Grippers on a turning table plug their signal cable into an M8 socket. This piece holds the socket beside the table and protects its wires. z counts from the tool face; angles are about the axis.

- Table rim: 55 mm diameter, M3 threads at 104 and 118 degrees, z 7.5.
- At 137 degrees, z 7.5, a 5 mm plug with four wires comes out of the rim to radius 30.5 mm. A rubber gasket 12 x 10.4 x 2 mm around it sits on the table at radius 26.4 mm and is to be squeezed to 1.6 mm.
- Socket: M8 x 0.5 panel thread, 5 mm long.
- Keep air plugs at 45 and -120 degrees free (10 mm heads, z 7.8).
- Room: z 0 to 17, radius 55 mm.
- 600 rpm, IP54.
- The holder must come off without opening the module.
- 400 a year.

The holder wraps around part of the rim, so the plug, the screws and the socket lie side by side instead of adding to the radius. It is contoured from 6061-T6 flat bar, then bored from four directions and anodised.

Its outer arc has a 34.5 mm radius about an offset centre. The piece is therefore thickest near the socket, and sweeps 47.8 mm. It is 12 mm high, from z 1.5 to 13.5, with the 6.4 mm high wire pocket in the middle and 2.8 mm of wall above and below.

The socket screws in from the end, so its cable leaves along the rim. An M5 hole at the outer end of the pocket lets the wires be drawn through and is then plugged.

Two M3 screws go in from outside, in 6 mm bores. At 600 rpm and a radius of 40 mm the acceleration is 158 m/s², so a mass of 50 grams would load them with only 8 N.

The part in FreeCAD (millimetres):

```python
"""Socket holder."""

import math
import FreeCAD as App
import Part
from FreeCAD import Vector

TABLE_D = 55
HOLDER_Z, HOLDER_H = 1.5, 12
HOLDER_MID_Z = HOLDER_Z + HOLDER_H / 2
HOLDER_CENTRE, HOLDER_R, HOLDER_X, HOLDER_END_Y, TONGUE_Y, TONGUE_R = Vector(-11, 7.5, 0), 34.5, (-41, 14), 18.5, 9, 1.6
HOLDER_SCREW_ANGLES, HOLDER_SCREW_SEAT_R, HOLDER_BORE_D = (104, 118), 32.5, 6
SOCKET_X = -34.5
WAY_ANGLE = 137
WIRE_POCKET, WIRE_POCKET_END = (8, 6.4), 44
HOLDER_GASKET = (12, 10.4)
HOLDER_GASKET_R = 3.2
GASKET_SEAT_R = (26.4, 28)
GASKET_PLAY = 0.2

POINT_ANGLE = 140
POINT = 0.5 / math.tan(math.radians(POINT_ANGLE / 2))  # a drill point's length for each mm of diameter


def drilled(at, along, d, depth):
    """A hole from the point `at` on a face. Depths are of the full diameter."""
    return [Part.makeCylinder(d / 2, depth, at, along),
            Part.makeCone(d / 2, 0, POINT * d, at + along * depth, along)]


def tapped(at, along, size, thread, depth, pitch):
    return drilled(at, along, size - pitch, depth) + [Part.makeCylinder(size / 2, thread, at, along)]


def polar(r, angle, z=0.0):
    return Vector(r * math.cos(math.radians(angle)), r * math.sin(math.radians(angle)), z)


def rim_plane(angle, z):
    """Looking out from the table's axis."""
    return App.Placement(Vector(0, 0, z), App.Rotation(polar(1, angle + 90), Vector(0, 0, 1), polar(1, angle), "ZXY"))


def holder_rim(angle):
    """Distance from the axis to the holder's outer arc."""
    along = HOLDER_CENTRE.dot(polar(1, angle))
    return along + math.sqrt(HOLDER_R ** 2 - HOLDER_CENTRE.Length ** 2 + along ** 2)


def holder_blank():
    x, y, z = -TABLE_D / 2, HOLDER_END_Y, HOLDER_Z
    start, end = Vector(x - TONGUE_R, y, z), Vector(x, y - TONGUE_R, z)
    middle = Vector(x - TONGUE_R, y - TONGUE_R, z) + polar(TONGUE_R, 45)
    corner = Part.Arc(start, middle, end).toShape()
    sides = Part.makePolygon([
        end,
        Vector(x, TONGUE_Y, z),
        Vector(HOLDER_X[1], TONGUE_Y, z),
        Vector(HOLDER_X[1], 2 * HOLDER_R, z),
        Vector(HOLDER_X[0], 2 * HOLDER_R, z),
        Vector(HOLDER_X[0], y, z),
        start,
    ])
    blank = Part.Face(Part.Wire([corner] + sides.Edges)).extrude(Vector(0, 0, HOLDER_H))
    blank = blank.common(Part.makeCylinder(HOLDER_R, HOLDER_H + 2, HOLDER_CENTRE + Vector(0, 0, z - 1)))
    return blank.cut(Part.makeCylinder(TABLE_D / 2, HOLDER_H + 2, Vector(0, 0, z - 1)))


def stadium(size, z0, z1):
    r = size[1] / 2
    c = size[0] / 2 - r
    outline = Part.Wire([
        Part.LineSegment(Vector(-c, -r, z0), Vector(c, -r, z0)).toShape(),
        Part.Arc(Vector(c, -r, z0), Vector(c + r, 0, z0), Vector(c, r, z0)).toShape(),
        Part.LineSegment(Vector(c, r, z0), Vector(-c, r, z0)).toShape(),
        Part.Arc(Vector(-c, r, z0), Vector(-c - r, 0, z0), Vector(-c, -r, z0)).toShape(),
    ])
    return Part.Face(outline).extrude(Vector(0, 0, z1 - z0))


def holder_gasket(grow, z0, z1):
    width, height = HOLDER_GASKET[0] + 2 * grow, HOLDER_GASKET[1] + 2 * grow
    box = Part.makeBox(width, height, z1 - z0, Vector(-width / 2, -height / 2, z0))
    corners = [e for e in box.Edges if e.BoundBox.ZLength > (z1 - z0) / 2]
    return box.makeFillet(HOLDER_GASKET_R + grow, corners)


def make_socket_holder():
    way = rim_plane(WAY_ANGLE, HOLDER_MID_Z).toMatrix()
    holder = holder_blank()
    holder = holder.cut(holder_gasket(GASKET_PLAY, GASKET_SEAT_R[0] - 1, GASKET_SEAT_R[1]).transformed(way))
    holder = holder.cut(stadium(WIRE_POCKET, GASKET_SEAT_R[1], WIRE_POCKET_END).transformed(way))

    holes = []
    for a in HOLDER_SCREW_ANGLES:
        top = holder_rim(a) + 1.5
        holes.append(Part.makeCylinder(HOLDER_BORE_D / 2, top - HOLDER_SCREW_SEAT_R, polar(top, a, HOLDER_MID_Z), polar(-1, a)))
        holes += drilled(polar(HOLDER_SCREW_SEAT_R, a, HOLDER_MID_Z), polar(-1, a), 3.4, 5.6)
    holes += tapped(polar(WIRE_POCKET_END, WAY_ANGLE, HOLDER_MID_Z), polar(1, WAY_ANGLE), 5, 6, 7.5, 0.8)  # for drawing the wires through
    holes += tapped(Vector(SOCKET_X, HOLDER_END_Y, HOLDER_MID_Z), Vector(0, 1, 0), 8, 5.8, 7.2, 0.5)  # M8 x 0.5 of a panel socket
    holes += drilled(Vector(SOCKET_X, HOLDER_END_Y + 7, HOLDER_MID_Z), Vector(0, 1, 0), 5, 2)  # opens it into the wire pocket
    for hole in holes:
        holder = holder.cut(hole)
    return holder.removeSplitter()


result = make_socket_holder()
Part.show(result)
```
